With this hand lever, a user pulls the right side of a pump's track block down onto a silicone tube, and it must then stay shut by itself. It turns on a 4 mm pin in the block, in a space 12.2 mm deep; a fixed 6 mm catch pin, whose head reaches 4.2 mm into that space from behind, stands 6.5 mm straight below the pivot when the block is down and up to 15.3 mm below it when it must be caught over a fresh tube, and after a swing of 120° outward the block must lift straight off the catch pin. The tube pushes up with 50 N a side, the hand may need 50 N at most, nothing may pass 19.9 mm from the pivot on the side of the track, it is wiped with 70% ethanol, and 3,000 a year are made for five years.

A cam in the hidden face does the pulling. It starts 15.5 mm from the pivot, 0.2 mm beyond where the pin must be caught, and ends in a seat at 6.5 mm, so it draws the block down by 9 mm.

The cam comes closest to the pivot 14° before the lever is shut. To open, the block must first dip 0.2 mm against the tube, so the tube's own push holds the lever closed.

Where the ramp is steepest, the cam gains about 10 mm per radian. With the hand 33 mm from the pivot, that asks for at most 50 × 10 / 33 = 15 N before friction.

At 120° a gap in the lever's edge faces down and lets the catch pin out. The hub's radius of 19.5 mm clears the track's side by 0.4 mm.

Glass-filled nylon is moulded with cam, handle and thumb ribs in one piece, which 15,000 levers justify. In its seat, which fits round it, the pin presses with about 50 / (6 × 4) = 2 MPa. On the flat before the seat it bears along a line, with a peak near 90 MPa; moist nylon of this kind, with a strength of about 100 MPa, yields under such a line only from about 170 MPa, so the cam holds. The body is cored from behind, under a 2.5 mm front wall.

The model, in FreeCAD:

```python
"""Right lever."""

import FreeCAD as App
import Part
from FreeCAD import Vector
from math import acos, atan2, copysign, cos, degrees, pi, radians, sin, tan


def polar(r, angle):
    return Vector(r * cos(radians(angle)), r * sin(radians(angle)), 0)


DRAFT = 1
FINE_DRAFT = 0.6
HEAD_WALL, PLAY = 2.5, 0.3
BASE_D = 19
POCKET_D = 33
GUIDE_PLAY = 0.2
LEVER_EYE = 4.07
LEVER_T = 11.8
HUB_R = 19.5
BACK_R = 36
BACK_ANGLE = 190
HEEL_ANGLE = -34
NECK_ANGLE = 49
SWING = 120
LEVER_TIP, BLEND = [(8, 34), (5.5, 36.5), (3, 35.5), (-6, 21.5)], (6, 2.8)
BLOCK_Z, LEVER_Z = BASE_D + PLAY, POCKET_D - GUIDE_PLAY - LEVER_T
CATCH_D = 6
CATCH_OUT = 6
CATCH_R = 6.5
DRAW = 9
CAM_SPAN = 112
CAM_SLOPE = 32
OVER_CENTRE = 14
BACK_CENTRE = polar(BACK_R - HUB_R, BACK_ANGLE)
ORIGIN, UP = Vector(0, 0, 0), Vector(0, 0, 1)


def normal_angle(start, end):
    """The direction that faces out from a side of an anticlockwise outline."""
    return degrees(atan2(end.y - start.y, end.x - start.x)) - 90


def arc(centre, r, start, end):
    """Start, middle and end of an arc; a negative radius makes it hollow."""
    return [centre + polar(r, angle) for angle in (start, (start + end) / 2, end)]


def corner(before, at, after, r=0, grow=0):
    """The corner between two straight sides, sharp or rounded, with the sides moved out by grow."""
    start = normal_angle(before, at)
    turn = (normal_angle(at, after) - start + 180) % 360 - 180
    mitre = polar(1 / cos(radians(turn / 2)), start + turn / 2)
    if not r:
        return [at + mitre * grow]
    r = copysign(r, turn)
    return arc(at - mitre * r, r + grow, start, start + turn)


def closed_wire(*runs):
    """A wire through points and arcs, with straight lines between them."""
    edges = []
    for run, following in zip(runs, runs[1:] + runs[:1]):
        if len(run) == 3:
            edges.append(Part.Arc(*run).toShape())
        if (following[0] - run[-1]).Length > 1e-6:
            edges.append(Part.LineSegment(run[-1], following[0]).toShape())
    return Part.Wire(edges)


def slab(shape, height, taper):
    """The shape extruded up from z = 0, narrowing on the way by the taper."""
    foot, top = shape(0), shape(-height * tan(radians(taper)))
    top.translate(Vector(0, 0, height))
    return Part.makeLoft([foot, top], True, True)


def outline(*corners):
    """A polygon, anticlockwise, of corners (x, y) or (x, y, radius), to be drawn at any growth."""
    points = [Vector(c[0], c[1], 0) for c in corners]
    radii = [c[2] if len(c) == 3 else 0 for c in corners]
    count = len(points)

    def draw(grow):
        return closed_wire(*[corner(points[i - 1], points[i], points[(i + 1) % count], radii[i], grow)
                             for i in range(count)])
    return draw


def cam_outline(grow=0):
    """All that the catch pin's head sweeps in the lever: from its seat over a flat that passes centre, then along the ramp"""
    seat, crest, reach = Vector(0, -CATCH_R, 0), CATCH_R * cos(radians(OVER_CENTRE)), CATCH_R + DRAW
    knee_angle, entry_angle = OVER_CENTRE + CAM_SLOPE - 90, CAM_SPAN - 90
    knee, entry, hub = polar(crest / cos(radians(CAM_SLOPE)), knee_angle), polar(reach, entry_angle), CATCH_R - PLAY
    middle = polar((knee.Length * reach) ** 0.5, (knee_angle + entry_angle) / 2)
    end = polar(reach, SWING - 90)
    pin = CATCH_D / 2 + grow

    ramp, angle = [], OVER_CENTRE - 90
    for a, b in ((knee, middle), (middle, entry)):  # two arcs, tangent to the flat and to each other
        turn = 2 * (normal_angle(a, b) - angle)
        r = (b - a).Length / 2 / sin(radians(turn / 2))
        ramp.append(arc(a - polar(r, angle), r + pin, angle, angle + turn))
        angle += turn

    side = normal_angle(entry, end)
    return closed_wire(
        arc(Vector(0, -hub, 0), pin, 90, 180),
        arc(seat, pin, 180, 270 + OVER_CENTRE),
        *ramp,
        arc(entry, pin, angle, side),
        arc(end, pin, side, SWING),
        arc(polar(hub, SWING - 90), pin, SWING, SWING + 90),
        arc(ORIGIN, hub - pin, SWING - 90, -90),
    )


def lever_hollow(height):
    # cored from behind
    back = Part.makeCone(BACK_R - 3, BACK_R - 3 - height * tan(radians(FINE_DRAFT)), height, BACK_CENTRE)
    return [
        slab(outline((-3.5, 3.5, 1), (20, 17), (20, 21), (-3.5, 21)), height, FINE_DRAFT).common(back),
        slab(outline((8.5, -9.6, 0.6), (15, -9.1, 0.6), (16.6, -1.5, 0.6)), height, FINE_DRAFT),
    ]


def cam_mouth():
    """The gap in the lever's rear edge by which the catch pin enters"""
    x0, x1, y = HUB_R - 5, HUB_R + 5, (CATCH_D + 1) / 2
    way = slab(outline((x0, -y), (x1, -y), (x1, y), (x0, y)), BLOCK_Z + CATCH_OUT - LEVER_Z, 3)
    return way.rotated(ORIGIN, UP, SWING - 90)


def lever_outline(grow=0):
    neck, heel = BACK_CENTRE + polar(BACK_R, NECK_ANGLE), polar(HUB_R, HEEL_ANGLE)
    toe = Vector(LEVER_TIP[-1][0], -CATCH_R - CATCH_D, 0)
    points = [neck] + [Vector(x, y, 0) for x, y in LEVER_TIP] + [toe, heel]
    flank_angle = BACK_ANGLE - 180

    # where the sole meets the hub's arc
    sole = normal_angle(toe, heel)
    heel_angle = sole + degrees(acos((heel.dot(polar(1, sole)) + grow) / (HUB_R + grow)))

    # the hollow fillet between the back and the tip
    neck_r = 2
    side = normal_angle(neck, points[1])
    across = (neck - BACK_CENTRE).dot(polar(1, side)) + neck_r
    neck_angle = side + degrees(acos(across / (BACK_R + neck_r)))
    neck_centre = BACK_CENTRE + polar(BACK_R + neck_r, neck_angle)

    return closed_wire(
        arc(ORIGIN, HUB_R + grow, heel_angle, flank_angle),
        arc(BACK_CENTRE, BACK_R + grow, flank_angle, neck_angle),
        arc(neck_centre, grow - neck_r, neck_angle, side),
        *[corner(*points[i:i + 3], r, grow) for i, r in enumerate((2, 2, 2, 0, 5.5))],
    )


def back_blend():
    """The cutter that rounds the top edge along the back."""
    r, z = BACK_R - BLEND[0], LEVER_T - BLEND[1] + 0.05
    centre, outer, upper = Vector(r, 0, z), Vector(r + BLEND[0], 0, z), Vector(r, 0, z + BLEND[1])
    curve = Part.ArcOfEllipse(Part.Ellipse(outer, upper, centre), 0, pi / 2).toShape()
    r1, z1 = r + BLEND[0] + 1, z + BLEND[1] + 1
    sides = Part.makePolygon([upper, Vector(r, 0, z1), Vector(r1, 0, z1), Vector(r1, 0, z), outer])
    cutter = Part.Face(Part.Wire([curve] + sides.Edges)).revolve(ORIGIN, UP, 72)
    return cutter.rotated(ORIGIN, UP, -25).translated(BACK_CENTRE)


def make_right_lever():
    """About its pivot. Its lower wall is the cam that draws the block down; the tube keeps it in its seat, past centre."""
    lever = slab(lever_outline, LEVER_T, FINE_DRAFT)
    room = LEVER_T - HEAD_WALL
    lever = lever.cut(slab(lambda grow: cam_outline(0.03 + grow), room, FINE_DRAFT))
    for hollow in lever_hollow(room):
        lever = lever.cut(hollow)
    lever = lever.cut(cam_mouth())
    lever = lever.cut(slab(outline((-2.5, 22.5), (4.4, 22.5), (5.4, 35, 0.8)), LEVER_T - 5, DRAFT))

    # the tip thins
    wedge = Part.makePolygon([Vector(-10, y, LEVER_T + z) for y, z in ((17, 1), (42, -4), (42, 1), (17, 1))])
    lever = lever.cut(Part.Face(wedge).extrude(Vector(40, 0, 0)))

    lever = lever.cut(Part.makeCylinder(LEVER_EYE / 2, LEVER_T))
    lever = lever.cut(back_blend())  # blend along the back

    # ribs for the thumb
    top, root = Vector(*LEVER_TIP[-2], 0), Vector(*LEVER_TIP[-1], 0)
    rib_h = LEVER_T - 3
    for k in range(1, 7):
        place = top + (root - top) * (k / 9)
        lever = lever.fuse(Part.makeCone(0.5, 0.5 - rib_h * tan(radians(FINE_DRAFT)), rib_h, place))
    return lever.removeSplitter()


result = make_right_lever()
Part.show(result)
```
